Between rows, a vehicle's cleaning head is parked on its thin sheet roof, on a small wheel. This part carries that load across to the body's sides.

- The roof is 2 mm sheet. The wheel stands 117 mm to the right of the centre line, directly above this part.
- Load: up to 700 N downward under the wheel, bumps included.
- At each side a 2 mm shoulder panel slopes from the roof's edge, 480 mm from the centre line, to 575 mm out and 90 mm lower. These shoulders lie over the part's ends, which can be welded to their inner faces but can't stand on them.
- It is welded in place, from inside, before the shell is coated.
- Rain above, some damp below. 100 machines a year, one each.

Carrying 700 N over about a metre takes depth that the roof sheet doesn't have. A 40 x 40 x 2 mm S235 tube, sawn to length, supplies it.

The ends are mitred to the shoulders, 46.5 degrees from upright, so they meet the sloping panels over their full height and need no brackets. That makes the lower face the long one, 1,043 mm. The shoulders lie over the ends, so the welds alone carry the load. The right-hand end takes 700 x 0.638 / 1.043 = 428 N. Its two flank welds, each 58 mm long with a 1.4 mm throat, see 428 / (2 x 58 x 1.4) = 2.6 MPa, which is little.

Under the wheel 700 N gives 700 x 0.405 x 0.638 / 1.043 = 173 N m, or about 50 MPa, and the beam sags about 1 mm. The ends are welded shut, so a 5 mm hole in the underside lets the air out and later drains any damp.

The model, in CadQuery:

```python
"""Roof beam. Its mitred ends are welded under the shoulders of the side panels.

Z runs across the vehicle from its centre line, and +X points down.
"""

import math
import cadquery as cq

VENT_D = 5  # in each closed tube
BODY_W = 1150
CORNER = 95
TUBE = 40
TUBE_WALL = 2
TUBE_R = 4
SKIN_T = 2
SHOULDER_Z = 795
ROOF_Z = 885
SHOULDER_H = ROOF_Z - SHOULDER_Z


def rounded_bar(w, h, r, length):
    return cq.Workplane("XY").box(w, h, length).edges("|Z").fillet(r)


def mitred_tube(length, mitre):
    """Square tube, mitred at both ends; length is that of its long face, on +X."""
    bore = TUBE - 2 * TUBE_WALL
    tube = rounded_bar(TUBE, TUBE, TUBE_R, length).cut(
        rounded_bar(bore, bore, TUBE_R - TUBE_WALL, length)
    )
    long_z = length / 2
    short_z = long_z - TUBE * math.tan(math.radians(mitre))
    side_view = (
        cq.Workplane("XZ")
        .polyline([
            (TUBE / 2, -long_z),
            (TUBE / 2, long_z),
            (-TUBE / 2, short_z),
            (-TUBE / 2, -short_z),
        ])
        .close()
        .extrude(TUBE, both=True)
    )
    return tube.intersect(side_view)


SHOULDER_SLOPE = math.degrees(math.atan2(CORNER, SHOULDER_H))  # from the upright

slope = math.radians(SHOULDER_SLOPE)
half = BODY_W / 2 - CORNER + (SKIN_T + TUBE) * math.tan(slope) - SKIN_T / math.cos(slope)
vent = cq.Workplane("YZ", origin=(TUBE / 2, 0, 0)).circle(VENT_D / 2).extrude(-TUBE_WALL)
beam = mitred_tube(2 * half, mitre=SHOULDER_SLOPE).cut(vent)

result = beam
```
